The cover of a toy robot's cell bay keeps three button cells away from small children. Only a tool may open it, and its screw must not come off.

Positions are from the middle of the cells; depths from the ledge on which the cover lies.

- Recess in the back, 1.1 mm deep: 20.7 mm wide, from 7.25 mm below to 7.25 mm above. A narrower part, 8.7 mm wide, goes on up to 13.75 mm.
- Two notches in the ledge, 4 mm wide, 7.2 mm each side of the middle, run from 3.9 mm below the middle down to the recess's lower edge, and on as windows 1.35 mm far under the wall's edge. They are at least 1.6 mm deep.
- Threaded M1.6 insert, 10.8 mm above the middle, its top 0.65 mm under the ledge. Screw: M1.6 × 5 mm, head 3.2 mm, with a nylon washer, 2.6 × 0.4 mm, that grips its thread under the cover.
- Cells: 5.9 g together, 16.2 mm long. They strike the cover when the robot falls from 850 mm.

Yearly volume: 200,000.

The fall sets the thickness. At 2 mm the plate bends with an estimated 50 MPa when the cells strike it, of the 65 that ABS bears. That has to be confirmed by drop tests. The plate stands 0.9 mm out of its recess, so its outer edges are chamfered by 0.6 mm and give fingernails little hold.

Two tongues, 3.7 mm wide and 1.3 mm thick, tuck under the wall's edge at the bottom. With them a single screw at the top is enough, and the door tilts in and out without a hinge.

The screw passes a 1.8 mm hole in a tab above the cells. Its head lies in a 3.4 mm well, 1 mm deep, which leaves 1 mm of plastic under it. Behind that, the washer grips the thread and keeps the screw on the door.

The outline leaves 0.15 mm all round. The door is injection moulded, and its parting line steps down to the tongues, so no slide is needed.

The model, in build123d:

```python
"""Cell door, drawn where it sits in the robot: z is up, and y runs out of the back.

The middle of the cells is at x = 0, z = CELL_Z, and the ledge at y = DOOR_Y.
"""

import math
from build123d import *

DRAFT = 1
LEFT = 1
RIGHT = -1
CLEAR_D = 1.9
WELL_D = 3.4
BACK_Y = 12.9
CELL_Z = 32
DOOR_T = 2
DOOR_HALF = 10.2
DOOR_TAB = (8.4, 45.6)
DOOR_Y, DOOR_LOW, DOOR_TOP = BACK_Y - 1.1, CELL_Z - 7.1, CELL_Z + 7.1
DOOR_SCREW_Z = 42.8
DOOR_SEAT_Y = DOOR_Y + 1
TONGUE_X = 7.2
TONGUE = (3.7, 1.1, 1.3)
INSERT_Y = DOOR_Y - 0.65


def wedge(half, low, high, start, end, r=0.0, taper=DRAFT, x=0.0, nose=0.0):
    """A block along y, 2 * half wide from low to high at start, that narrows by taper toward end. r rounds its corners, nose its end."""
    with BuildPart() as block:
        with BuildSketch(Plane.XZ.offset(-start)):
            with Locations((x, (low + high) / 2)):
                RectangleRounded(2 * half, high - low, r) if r else Rectangle(2 * half, high - low)
        extrude(amount=start - end, taper=taper)
        if nose:
            fillet(block.faces().sort_by(Axis.Y)[-1 if end > start else 0].edges(), nose)
    return block.part


def peg(d, start, end, taper=0.5):
    """A round peg or core pin, d across at start, that widens by taper toward end."""
    way = Vector(end) - Vector(start)
    plane = Plane(start, z_dir=way)
    return Solid.make_cone(d / 2, d / 2 + way.length * math.tan(math.radians(taper)), way.length, plane) if taper else Solid.make_cylinder(d / 2, way.length, plane)


def pegs_y(places, d, start, end, taper=0.5):
    return [peg(d, (x, start, z), (x, end, z), taper) for x, z in places]


def door_outline(grow, start, end):
    """The plate and the tab for its screw, with round corners."""
    half = [(DOOR_HALF + grow, DOOR_LOW - grow), (DOOR_HALF + grow, DOOR_TOP + grow), (DOOR_TAB[0] / 2 + grow, DOOR_TOP + grow), (DOOR_TAB[0] / 2 + grow, DOOR_TAB[1] + grow)]
    with BuildPart() as plate:
        with BuildSketch(Plane.XZ.offset(-start)) as outline:
            Polygon(*half, *[(-x, z) for x, z in half[::-1]], align=None)
            fillet(outline.vertices(), 1.2)
        extrude(amount=start - end)
    return plate.part


with BuildPart() as door:
    add(door_outline(0, DOOR_Y, DOOR_Y + DOOR_T))
    chamfer(door.edges().group_by(Axis.Y)[-1], 0.6)
    for s in (LEFT, RIGHT):
        add(wedge(TONGUE[0] / 2, DOOR_LOW - TONGUE[1], DOOR_LOW + 1.4, DOOR_Y - TONGUE[2] - 0.05, DOOR_Y - 0.05, taper=0, x=s * TONGUE_X))
        add(wedge(TONGUE[0] / 2, DOOR_LOW, DOOR_LOW + 1.4, DOOR_Y - 0.5, DOOR_Y + 0.5, taper=0, x=s * TONGUE_X))
    add(pegs_y([(0, DOOR_SCREW_Z)], WELL_D, DOOR_SEAT_Y, BACK_Y + 2), mode=Mode.SUBTRACT)
    add(pegs_y([(0, DOOR_SCREW_Z)], CLEAR_D - 0.1, INSERT_Y, BACK_Y, 0), mode=Mode.SUBTRACT)

result = door.part
```
